Design the upper of two plates that hold a pair of drone rotor blades and rock with them on a cross pin. 16,000 a year.

Datum: the middle of the pin; x along the blades, y along the pin, z up.
- The 8 mm pin runs in two flanged bushes, 10 mm outside and 10 mm long with a 15 mm flange 1 mm thick. They sit between fixed faces 43.15 mm apart, which keep the rotor centred.
- M8 blade bolts stand at x ±50, with a nut on top of your plate.
- The blades' washers bear on your underside at z −7.
- The lower plate is flat and takes half the blades' pull.

At 2,500 rpm each blade pulls outward with 5.5 kN, and the pair lifts with 441 N, which leaves through the pin. The plate rocks up to 11° each way, once per turn. It is out in sun and spray.

Two jobs meet here: a tie between the blade bolts, and a bearing block for the pin above it. Die casting in A380 makes both in one piece.

The tie is a plate 4 mm thick and 132 mm long. Beside a bolt hole about 27 by 4 mm remains, and half the pull, 2.75 kN, gives 25 MPa there. Its weakest place is under the pin's bore, where only two strips 13 by 2 mm remain, 13 mm below the middle of the metal over the bore. The pull runs 12 mm below that metal and puts 2.54 kN into the strips; the lift, 220 N at each bolt, 50 mm out, adds 0.85 kN. That makes 65 MPa, against the 160 MPa or so at which A380 yields.

Across the middle stands a ridge that holds the pin's bore and stiffens the plate against the blades' lift. I hollow it from above on both sides, which leaves ribs about 6 mm thick along the edges, and from below under the bore, so that no lump of metal stays porous.

The width is 41 mm: with two 1 mm flanges it leaves 0.15 mm of play. The faces for the flanges are flat, without draft. The bore is cored at 9 mm from both sides, drilled to 9.8 and reamed to 10 in one pass, so both bushes line up.

CAD program (FreeCAD, mm):

```python
"""Upper hub plate. Rocks on the teeter pin, which is its origin."""

from math import radians, tan
import FreeCAD as App
import Part
from FreeCAD import Vector

BOTH = (1, -1)
DIE_DRAFT = 1.5
BLADE_BOLT = 50
BLADE_Z = -16
ROOT_T = 15
SLIP_T = 0.8
PLATE_T = 4
WAVE_GAP = 0.7  # room for the wave washer that keeps a blade free of play


def outline(corners, z=0, inset=0):
    """A wire at height z through corners (u, v) or (u, v, radius), convex and counter-clockwise, moved in by inset."""
    points = [Vector(c[0], c[1], z) for c in corners]
    inward = []
    for a, b in zip(points, points[1:] + points[:1]):
        side = b - a
        inward.append(Vector(-side.y, side.x, 0) * (1 / side.Length))
    bends = []
    for i, c in enumerate(corners):
        before, after = inward[i - 1], inward[i]
        middle = before + after
        reach = middle * (1 / (1 + before.dot(after)))
        radius = c[2] if len(c) > 2 else 0
        if radius:
            centre = points[i] + reach * radius
            r = radius - inset
            bends.append([centre - before * r, centre - middle * (r / middle.Length), centre - after * r])
        else:
            bends.append([points[i] + reach * inset])
    edges = []
    for bend, following in zip(bends, bends[1:] + bends[:1]):
        if len(bend) == 3:
            edges.append(Part.Arc(*bend).toShape())
        edges.append(Part.LineSegment(bend[-1], following[0]).toShape())
    return Part.Wire(edges)


def oblong(length, width, radius=0, at=(0, 0)):
    u, v = at
    return [
        (u - length / 2, v - width / 2, radius),
        (u + length / 2, v - width / 2, radius),
        (u + length / 2, v + width / 2, radius),
        (u - length / 2, v + width / 2, radius),
    ]


def across_v(corners):
    return corners + [(-c[0], *c[1:]) for c in corners[::-1] if c[0]]


def prism(corners, start, end, draft):
    """Extrudes an outline along Z from start to end, narrowing by the draft."""
    inset = abs(end - start) * tan(radians(draft))
    return Part.makeLoft([outline(corners, start), outline(corners, end, inset)], True, True)


DOWN = Vector(0, 0, -1)
RIGHT = Vector(0, -1, 0)
PLATE_W = 41
PLATE_Z = BLADE_Z + ROOT_T / 2 + SLIP_T + WAVE_GAP
PLATE_OUTLINE = across_v([(24, -PLATE_W / 2, 10), (BLADE_BOLT + 16, -16, 14), (BLADE_BOLT + 16, 16, 14), (24, PLATE_W / 2, 10)])
machined = True

# ridge
profile = Part.Face(outline(across_v([(36, PLATE_Z + 2), (26, 8, 3), (8, 9, 3)])))
profile.rotate(Vector(0, 0, 0), Vector(1, 0, 0), 90)
profile.translate(Vector(0, -PLATE_W / 2, 0))
ridge = profile.extrude(Vector(0, PLATE_W, 0))
ridge = ridge.common(prism(oblong(80, PLATE_W - 0.2), PLATE_Z, 12, 0.8))

# flat and without draft, for a bush's flange
bush_land = Part.makeBox(2 * 7.8, PLATE_W, 7.8 - PLATE_Z, Vector(-7.8, -PLATE_W / 2, PLATE_Z))

# plate
plate = prism(PLATE_OUTLINE, PLATE_Z, PLATE_Z + PLATE_T, DIE_DRAFT)
plate = plate.fuse(ridge).fuse(bush_land).removeSplitter()

for s in BOTH:
    plate = plate.cut(prism(oblong(32, 29, 3, (s * 25, 0)), 10, PLATE_Z + PLATE_T, 3))
plate = plate.cut(prism(oblong(12, 15, 2), PLATE_Z, 5.5, 3))

for s in BOTH:
    depth = PLATE_W / 2 - 6
    plate = plate.cut(Part.makeCone(9 / 2, 9 / 2 - depth * tan(radians(DIE_DRAFT)), depth, Vector(0, s * PLATE_W / 2, 0), Vector(0, -s, 0)))

if machined:
    plate = plate.cut(Part.makeCylinder(10 / 2, PLATE_W + 4, Vector(0, PLATE_W / 2, 0), RIGHT))
    for s in BOTH:
        plate = plate.cut(Part.makeCylinder(8.1 / 2, PLATE_T + 3, Vector(s * BLADE_BOLT, 0, PLATE_Z + PLATE_T), DOWN))

result = plate.removeSplitter()
Part.show(result)
```
